A tall hydraulic cylinder stands on its foot in a lift mast and needs steadying part-way up, so that it stays plumb under thrust.

Take the barrel's axis as datum, with y toward the wall. The barrel is 73 mm outside. Behind it a horizontal hollow bar, from y = 40 to 70 mm, offers a flat top face with two M6 threads at x = ±30, y = 55 mm. The wall is at y = 76 mm. Chain anchors on the same bar leave x = ±125 mm free.

Thrust is up to 16.2 kN; allow 2% of it, 0.3 kN, as a side force in any direction. The barrel's position varies by up to 1 mm from welding, and must not be forced. A collar, 85 mm in diameter, is later welded to the barrel's top. Dry store, 300 a year.

The stay has to hold the barrel in every direction, so it is a closed ring rather than a fork. It therefore goes onto the barrel before the 85 mm collar is welded on.

It is one flat plate, laser cut from 6 mm mild steel: a 94 mm round that runs straight back to y = 70 mm and covers the bar's top face. The 73.6 mm hole leaves 0.3 mm all round the barrel and a 10 mm ring outside it. At 0.3 kN that is lightly loaded.

Two 8 mm holes take the M6 screws with 1 mm of play each way. The fitter sets the barrel plumb first, then clamps the stay where it lies, under thick washers, so no side force is built in. It is painted with the cylinder.

CAD program (OpenSCAD, mm):

```openscad
// Barrel stay. Goes onto the barrel before the collar, and is screwed down once the cylinder stands plumb.

$fn = 96;

MEDIUM = 6;
WELD_GAP = 0.3;
RAIL_D = 80;
BACK_Y = RAIL_D / 2;
BAR_D = 30;
STAY_W = 94;
STAY_SCREW_X = 30;
SETTING_HOLE = 8;  // leaves an M6 screw room to set a piece sideways
BARREL_D = 73;
CORNER_R = 5;

module outline() {
    hull() {
        circle(d = STAY_W, $fn = 192);
        for (x = [-1, 1])
            translate([x * (STAY_W / 2 - CORNER_R), BACK_Y + BAR_D - CORNER_R])
                circle(r = CORNER_R);
    }
}

linear_extrude(MEDIUM)
    difference() {
        outline();
        circle(d = BARREL_D + 2 * WELD_GAP, $fn = 192);
        for (x = [-STAY_SCREW_X, STAY_SCREW_X])
            translate([x, BACK_Y + BAR_D / 2])
                circle(d = SETTING_HOLE);
    }
```
